The footrest of a folding chair is a 22 mm square bar that swings up about a bolt at its left end. Design the support that holds this bolt and takes the load down to the floor.

Take the axis of the chair's upright front leg, a 22 mm tube, as datum, and heights from the floor. Two 6 mm rivets through the leg at 95 and 127 mm hold the support, on 5 mm spacers against the leg's front. The 6 mm footrest bolt is at 235 mm and also passes through the leg. The bar's rear face is 39.6 mm in front of the datum, behind it a 1.6 mm washer. A soft foot with a 21.5 mm bore and a 3 mm sole goes underneath, and a soft plug reaches 11 mm into any open top.

Someone of 80 kg may stand right at this end. Outdoor use, 20,000 a year.

The load should go straight into the ground and not hang on the rivets, so this is an upright tube with its own foot. Between the spacers and the footrest's washer there are exactly 22 mm, which a 22 × 2 mm 6061-T6 tube fills. It is sawn, drilled and anodised, with no bends.

The bar's centre is 23.6 mm in front of the tube's, so 800 N bends it with 19 N m. At the bolt hole, where 350 mm³ of section modulus is left, that is 54 MPa, and the direct load adds 8. Yield is 240.

It starts 3 mm above the floor, on the foot's sole, and ends at 250 mm. That leaves 15 mm above the bolt's axis, enough for the 11 mm plug to stop 0.9 mm short of the hole. All three holes are 6.2 mm and run the same way, so one drilling jig does them.

The part in CadQuery (millimetres):

```python
"""Left post. The origin is at floor level on this tube's own axis, 27 mm in front of the leg's."""

import cadquery as cq

TUBE_D = 22
TUBE_WALL = 2
HOLE_D = 6.2
STRETCHER_RIVETS = (95, 127)
LEFT_POST_TOP = 250
FOOT_SOLE = 3
BAR_Z = 235
LEFT_POST_HOLES = (*STRETCHER_RIVETS, BAR_Z)


def drills(holes):
    """What the drill takes out of an upright tube."""
    return (
        cq.Workplane("XZ")
        .pushPoints([(0, z) for z in holes])
        .circle(HOLE_D / 2)
        .extrude(TUBE_D, both=True)
    )


def ring(outside, bore, length):
    return cq.Workplane("XY").circle(outside / 2).circle(bore / 2).extrude(length)


bottom = FOOT_SOLE
top = LEFT_POST_TOP
holes = LEFT_POST_HOLES

tube = ring(TUBE_D, TUBE_D - 2 * TUBE_WALL, top - bottom).translate((0, 0, bottom))

result = tube.cut(drills(holes))
```
